This carrier takes a 2.5-inch drive in and out of a slim cage. Datum: middle of the drive's lower edge at its plug end; y runs toward the rear of the cage, in mm.
- Drive: up to 70.1 wide, 100.45 long, 9.5 high; M3 side holes at y -14 and -90.6, z 3.
- Cage: floor z -1.0, roof z 10.1, guide walls x -40.8 and 37.9. Steel stops at y 3.0 cover x -45.4 to -34.6, and x 34.2 to 39.2 up to z 2.0 only.
- Front: a plastic bezel with a 0.15 foil behind it ends at y -113.55, held by two 2.2 screws at x -26.3 and 12.3, z 4.8.
- Right side: a light guide with 1.3 mm pegs at y -82.7, -46.7 and -10.7, z 7.1. Ahead of y -107.7 it slants inward, across the line of the carrier's wall, to x 34.4 at y -120.7. Nothing of it may touch the drive.
- Air for 6 W enters through the front.
- Users insert it blind, somewhat off line.

Only 1.0 mm lies between the cage's floor and the drive, so the sheet can't be thick. I use 0.6 mm galvanised steel, stamped as a hat section. The walls stand 70.2 mm apart around the drive, and the flanges at the top run between the guide walls with 0.25 mm of play each side.

A drive laid flat on the floor would ride up on the inside bend radii. Four half-sheared pads, 4 mm across and 0.3 mm high, lift it clear of them.

The side walls run to y 3.0 and meet the steel stops with their ends. The floor ends 2 mm earlier, the bends are cut at a slant and the flanges taper, so the nose finds its way in from a little high, low or sideways.

The front wall has six vents, 134 mm² together, and the floor two large windows. The peg holes are countersunk on the inside, so the pegs' heads finish flush and the drive slides past.

The part in FreeCAD (millimetres):

```python
"""Tray frame. The origin is the cage's front lower left corner; the middle of the drive's lower edge at its plug end lies at (47.8, 126.7, 1.8)."""

import math

import FreeCAD as App
import Part
from FreeCAD import Vector

HEIGHT = 12.7
DEPTH = 130.5
MOUTH = (7, 85.7)
T = 0.8
M3_CLEAR = 3.2
DRIVE_L = 100.45
DRIVE_HOLES = (14, 90.6)
DRIVE_HOLE_Z = 3
DRIVE_FEET = 61.72
DRIVE_X, DRIVE_END = 47.8, 126.7
FRONT_Z = 6.6
FRONT_H = 9.4
WINDOW_X = (65.6, 80.3)
WALL = 1.2
INNER_H = FRONT_H - 2 * WALL
BEZEL_BACK = 13
BEZEL_SCREW_X = (21.5, 60.1)
SHIELD_VENT, SHIELD_PITCH = (4.5, 5), 5.6
FOIL_T = 0.15
FRAME_T, FRAME_R, FRAME_FRONT, FRAME_END, LEAD_IN = 0.6, 0.5, BEZEL_BACK + FOIL_T, DEPTH - T, 2
SEAT_W, SEAT_Z, FLANGE_Z, SIDE_PLAY = 70.2, 1.5, 11.6, 0.25
FLOOR_END, PAD_D, PAD_H = FRAME_END - LEAD_IN, 4, 0.3
DRIVE_Z = SEAT_Z + PAD_H
PADS = [(x, DRIVE_END - y) for x in (DRIVE_X - DRIVE_FEET / 2, DRIVE_X + DRIVE_FEET / 2) for y in DRIVE_HOLES]
PIPE_Z = (7.9, 9.9)
PIPE_JOG = (6, 19)
PEG_Y, PEG_Z, PEG_D, PEG_HEAD = (44, 80, 116), sum(PIPE_Z) / 2, 1.3, 1.9

X, Y, Z = Vector(1, 0, 0), Vector(0, 1, 0), Vector(0, 0, 1)


def about(middle, size):
    return middle - size / 2, middle + size / 2


def block(x, y, z):
    """A box from its three spans."""
    size = [b - a for a, b in (x, y, z)]
    return Part.makeBox(*size, Vector(x[0], y[0], z[0]))


def rounded(box, way, radius):
    """A box with its four edges along way rounded."""
    edges = [e for e in box.Edges if abs(e.tangentAt(e.FirstParameter).dot(way)) > 0.5]
    return box.makeFillet(radius, edges)


def bent(corners, up, t, r):
    """The section of a sheet bent at right angles, from the corners of its middle line; up is the section's normal, r the inside radius."""
    ways = [(b - a).normalize() for a, b in zip(corners, corners[1:])]
    turns = list(zip(corners, ways[:1] + ways, ways + ways[-1:]))
    skins = {
        side: [p + (a + b).cross(up) * (side * t / 2 / (1 + a.dot(b))) for p, a, b in turns]
        for side in (1, -1)
    }
    ring = skins[1] + skins[-1][::-1]
    ends = [skin[i] for skin in skins.values() for i in (0, -1)]
    edges, last = [], ring[0]
    for before, corner, after in zip(ring, ring[1:], ring[2:] + ring[:1]):
        if corner in ends:
            edges.append(Part.makeLine(last, corner))
            last = corner
            continue
        a, b = (corner - before).normalize(), (after - corner).normalize()
        radius = r + t if a.cross(b).dot(up) > 0 else r
        first, middle = corner - a * radius, corner + (b - a) * (radius * (1 - math.sqrt(0.5)))
        edges.append(Part.makeLine(last, first))
        last = corner + b * radius
        edges.append(Part.Arc(first, middle, last).toShape())
    edges.append(Part.makeLine(last, ring[0]))
    return Part.Face(Part.Wire(edges))


def shield_holes(y, t):
    """Vents and screw holes, alike in the tray's front wall and the foil ahead of it."""
    middle = sum(BEZEL_SCREW_X) / 2
    vents = [
        rounded(
            block(
                about(middle + (i - 2.5) * SHIELD_PITCH, SHIELD_VENT[0]),
                (y, y + t),
                about(FRONT_Z - 0.3, SHIELD_VENT[1]),
            ),
            Y,
            0.5,
        )
        for i in range(6)
    ]
    screws = [Part.makeCylinder(1.2, t, Vector(x, y, FRONT_Z), Y) for x in BEZEL_SCREW_X]
    return vents + screws


def staked_pegs(body):
    """Cuts the countersunk holes in the tray's right wall, into which the light pipe's pegs are staked flush."""
    for y in PEG_Y:
        spot = Vector(DRIVE_X + SEAT_W / 2, y, PEG_Z)
        body = body.cut(Part.makeCylinder(PEG_D / 2, FRAME_T, spot, X))
        body = body.cut(Part.makeCone(PEG_HEAD / 2, PEG_D / 2, (PEG_HEAD - PEG_D) / 2, spot, X))
    return body


def lead_in(x, z, out, up):
    """What a slanted cut takes from the end of a bend about (x, z), whose wall lies toward out and whose flange toward up."""
    reach = 2 * FRAME_T
    square = Part.makePolygon([
        Vector(0, 0, 0),
        Vector(-out * reach, 0, 0),
        Vector(-out * reach, -up * reach, 0),
        Vector(0, -up * reach, 0),
        Vector(0, 0, 0),
    ])
    # A straight sweep, which the helix gives a quarter turn over the length of the lead-in
    spine = Part.Wire(Part.makeLine(Vector(0, 0, 0), Z * LEAD_IN))
    helix = Part.Wire(Part.makeHelix(4 * LEAD_IN, LEAD_IN, 1, 0, out * up < 0))
    sweep = Part.BRepOffsetAPI.MakePipeShell(spine)
    sweep.setAuxiliarySpine(helix, True, 0)
    sweep.add(square)
    sweep.build()
    sweep.makeSolid()
    twist = sweep.shape()
    twist.Placement = App.Placement(Vector(x, FLOOR_END, z), App.Rotation(X, -90))
    return twist


t, r = FRAME_T, FRAME_R
(left, right), low, top = about(DRIVE_X, SEAT_W + t), SEAT_Z - t / 2, FLANGE_Z - t / 2
edge, start, bend = (MOUTH[0] + SIDE_PLAY, MOUTH[1] - SIDE_PLAY), FRAME_FRONT + 3 * t, r + t / 2

# Hat section: the walls take the drive and their ends are the stops; the flanges run between the guide walls
hat = [(edge[0], top), (left, top), (left, low), (right, low), (right, top), (edge[1], top)]
frame = bent([Vector(x, start, z) for x, z in hat], Y, t, r).extrude(Y * (FRAME_END - start))

# Lead-ins, ahead of the light pipe: slanted cuts through all four bends lift or lower the tray, and tapered flanges centre it
frame = frame.cut(block((left + bend, right - bend), (FLOOR_END, FRAME_END), (0, HEIGHT)))
for wall, rim, side in ((left, edge[0], -1), (right, edge[1], 1)):
    root = wall + side * bend
    taper = [(root, FRAME_END), (root, FLOOR_END), (rim, FLOOR_END - 1.5 * abs(rim - root)), (rim, FRAME_END)]
    outline = Part.makePolygon([Vector(x, y, FLANGE_Z) for x, y in taper + taper[:1]])
    frame = frame.cut(Part.Face(outline).extrude(Z * -t))
    frame = frame.cut(lead_in(root, top - bend, -side, 1))
    frame = frame.cut(lead_in(wall - side * bend, low + bend, side, -1))
frame = frame.cut(block((right - 2 * t, edge[1]), (start, PIPE_JOG[1] + 0.5), (0, HEIGHT)))  # way for the light pipe
for y in about(DRIVE_END - DRIVE_L / 2, 44):
    frame = frame.cut(rounded(block(about(DRIVE_X, 50), about(y, 36), (0, SEAT_Z)), Z, 4))

# Front wall for the bezel
wall = [(start, low), (FRAME_FRONT + t / 2, low), (FRAME_FRONT + t / 2, FRONT_Z + INNER_H / 2)]
section = bent([Vector(left + 2 * t, y, z) for y, z in wall], X, t, r)
frame = frame.fuse(section.extrude(X * (WINDOW_X[1] - left - 2 * t)))
for hole in shield_holes(FRAME_FRONT, t):
    frame = frame.cut(hole)

# Drive 2.5 bay: the M3 side holes of SFF-8201, and four half-sheared pads that carry the drive clear of the bends
for y in DRIVE_HOLES:
    spot = Vector(edge[0], DRIVE_END - y, DRIVE_Z + DRIVE_HOLE_Z)
    frame = frame.cut(Part.makeCylinder(M3_CLEAR / 2, edge[1] - edge[0], spot, X))
for x, y in PADS:
    frame = frame.fuse(Part.makeCylinder(PAD_D / 2, PAD_H, Vector(x, y, SEAT_Z)))
    frame = frame.cut(Part.makeCylinder(PAD_D / 2, PAD_H, Vector(x, y, SEAT_Z - t)))

result = staked_pegs(frame).removeSplitter()
Part.show(result)
```
